This is the cushion that sets how firm a prosthetic foot feels at heel strike. It stands between a rubber cradle on the sole and a leaf spring above. x from the toe tip, heights from the underside of the ball of the foot; the heel's underside is 7.8 mm higher.

- Cradle pocket: floor 15.3 mm high, x 153.3 to 194, about 36 mm wide. Its walls close in by about 0.5 mm up to 17.4 mm high in front and 18.4 behind.
- Spring's underside: 25.5 mm high at x 160 and 34.3 at x 187.6, then rising at 20°.
- Clamp hardware begins at x 200.
- Heel strike presses with about 2.5 kN, and the cushion should give about 4 mm.
- Heights vary by up to 0.5 mm between feet; it must not rattle when standing.
- At toe-off the spring lifts clear, and the cushion must stay put.
- Changed by hand, with soft, medium and firm grades of one shape. This is the medium.
- Wet use, 3,000 a year.

Grades of one shape call for a material sold in several hardnesses, so I mould the wedge in TPU, with 80 Shore A as the medium.

The top follows the spring's underside but stands 0.7 mm higher. That preload takes up the 0.5 mm of variation and stops rattle. The base flares out to fit under the cradle's rim, which holds it when the spring lifts.

Nine cells, 7.5 mm wide with 1° of draft, are cored from below to soften the wedge for its 4 mm of travel. They leave about 4 mm of roof over their middles. They also keep the moulded sections thinner. The load then rests on roughly 800 mm², a little over 3 MPa.

Above the rim the sides draw in to a waist, then widen to a lip that grows towards the rear, where it ends at about x 197, clear of the clamp. The waist needs slides in the mould, which leave a seam 0.15 mm high on each flank. The top edge is rounded to 1.5 mm.

The part in build123d (millimetres):

```python
"""Heel wedge."""

import math
from build123d import *

SLOPE = 20
CLAMP_X, CLAMP_Z = 204.5, 52.2
CLAMP = Location((CLAMP_X, 0, CLAMP_Z), (0, -SLOPE, 0))
UPPER_T = 3.3
SPACER_T = 2.5
LOWER_T = 5.2
LOWER_TOP_Z = -UPPER_T - SPACER_T
LOWER_UNDER_Z = LOWER_TOP_Z - LOWER_T
TAIL_END = 15.5
LOWER_TOP = [(35, 11.7), (60, 10.1), (79, 11.5), (109, 16.3), (139, 23.8)]
LOWER_UNDER = [(35, 8.7), (60, 6.9), (79, 8), (109, 12.7), (139, 19.5), (160, 25.5)]
UPPER_FLAT, LOWER_FLAT = -36, -22  # from here back the springs lie straight in the clamp
END_BULGE, CORNER_R = 4.5, 4
SIDE_BULGE = 0.5
WEDGE_FLOOR_Z = 15.3
WEDGE_FOOT = [((153.3, WEDGE_FLOOR_Z), (194, WEDGE_FLOOR_Z), 17.4, 17.2), ((153.9, 17.4), (193.4, 18.4), 16.9, 16.6)]  # it flares under the cradle's rim
WEDGE_WAIST = [((154.5, 18.6), (192.4, 23), 16.7, 16.2), ((154.8, 19.4), (192.5, 27.5), 16.7, 16.2), ((154.9, 19.9), (193.5, 29.7), 16.7, 16.8), ((155, 20.3), (195.4, 30.7), 16.8, 17.6)]
WEDGE_LIP = [((155, 20.8), (196.3, 32.2), 16.8, 18), ((155.6, 25.5), (196.9, 40), 17, 18.2)]
WEDGE_EDGE_R = 1.5
SEAM_X, SEAM_W, SEAM_H = 183, 0.4, 0.15  # the seam on each flank, where the mould's slides meet
WEDGE_SQUEEZE = 0.7  # the leaf spring above presses on it
CELL_D, CELL_PITCH, CELL_SKIN, CELL_DRAFT = 7.5, (11.4, 10.2), 3.5, 1  # nine cells from below set its softness
CRADLE_RIM = [(140, 16.2), (178, 18.6), (208, 17.3)]
FAR = 60  # how far tool bodies reach past the piece


def on_clamp(x, z):
    """A point of the clamp's frame as (x, z) in the foot's."""
    point = (CLAMP * Pos(x, 0, z)).position
    return point.X, point.Z


def face_line(span, flat=None, z=None):
    """One face of a spring from the side: a smooth free span and, where flat is given, a straight run through the clamp."""
    with BuildLine() as line:
        if flat is None:
            Spline(span)
        else:
            root, end = on_clamp(flat, z), on_clamp(TAIL_END + 5, z)
            straight = Line(root, end)
            Spline(*span, root, tangents=(Spline(span, mode=Mode.PRIVATE) % 0, straight % 0))
    return line.wire()


LOWER_FACES = face_line(LOWER_UNDER, LOWER_FLAT, LOWER_UNDER_Z), face_line(LOWER_TOP, UPPER_FLAT, LOWER_TOP_Z)


def ends(line):
    return line.vertices().sort_by(Axis.X)[0].center(), line.vertices().sort_by(Axis.X)[-1].center()


def between(under, top):
    """The side view of what lies between two faces."""
    with BuildSketch(Plane.XZ) as side:
        with BuildLine():
            add([under, top])
            for a, b in zip(ends(under), ends(top)):
                Line(a, b)
        make_face()
    return side.sketch


def beyond(line, z):
    """The side view of what lies between a face and the level z."""
    first, last = ends(line)
    return between(line, Wire([Edge.make_line((first.X, z), (last.X, z))]))


def height(line, x):
    """The z of a face at x."""
    return next(p.Y for edge in line.edges() for p in edge.find_intersection_points(Axis((x, 0, 0), (0, 1, 0))))


def heel_section(front, rear, front_w, rear_w, grow=0):
    """A section of the wedge: bulging sides and ends, and round corners."""
    start, along = Vector(front[0], 0, front[1]), Vector(rear[0] - front[0], 0, rear[1] - front[1])
    a, b = (END_BULGE - grow, front_w + grow), (along.length - END_BULGE + grow, rear_w + grow)
    with BuildSketch(Plane(start, x_dir=along, z_dir=along.cross(Vector(0, 1, 0)))) as section:
        with BuildLine():
            SagittaArc(a, b, SIDE_BULGE)
            mirror(about=Plane.XZ)
            ThreePointArc(a, (-grow, 0), (a[0], -a[1]))
            ThreePointArc(b, (along.length + grow, 0), (b[0], -b[1]))
        make_face()
        fillet(section.vertices(), CORNER_R + grow)
    return section.sketch


def cell_places():
    """The wedge's cells: x, y and depth."""
    middle = (WEDGE_FOOT[0][0][0] + WEDGE_FOOT[0][1][0]) / 2
    places = [(middle + i * CELL_PITCH[0], j * CELL_PITCH[1]) for i in (-1, 0, 1) for j in (-1, 0, 1)]
    return [(x, y, height(LOWER_FACES[0], x) - CELL_SKIN - WEDGE_FLOOR_Z) for x, y in places]


def wedge_body(grow=0):
    """Waist and lip, from the cradle's rim up into the leaf spring above."""
    with BuildPart() as body:
        loft([heel_section(*row, grow=grow) for row in (WEDGE_FOOT[1], *WEDGE_WAIST, WEDGE_LIP[0])])
        loft([heel_section(*row, grow=grow) for row in WEDGE_LIP])
        extrude(Pos(0, 0, WEDGE_SQUEEZE) * beyond(LOWER_FACES[0], FAR), FAR, both=True, mode=Mode.SUBTRACT)
        fillet(body.faces().filter_by(GeomType.EXTRUSION)[0].edges(), WEDGE_EDGE_R + grow)
    return body.part


with BuildPart() as seam:
    add(wedge_body(SEAM_H))
    with Locations((SEAM_X, 0, CRADLE_RIM[1][1])):
        Box(SEAM_W, FAR, height(LOWER_FACES[0], SEAM_X) - WEDGE_EDGE_R - CRADLE_RIM[1][1], align=(Align.CENTER, Align.CENTER, Align.MIN), mode=Mode.INTERSECT)
with BuildPart() as wedge:
    loft([heel_section(*row) for row in WEDGE_FOOT])
    add([wedge_body(), seam.part])
    for x, y, depth in cell_places():
        with Locations((x, y, WEDGE_FLOOR_Z)):
            Cone(CELL_D / 2, CELL_D / 2 - depth * math.tan(math.radians(CELL_DRAFT)), depth, align=(Align.CENTER, Align.CENTER, Align.MIN), mode=Mode.SUBTRACT)

result = wedge.part
```
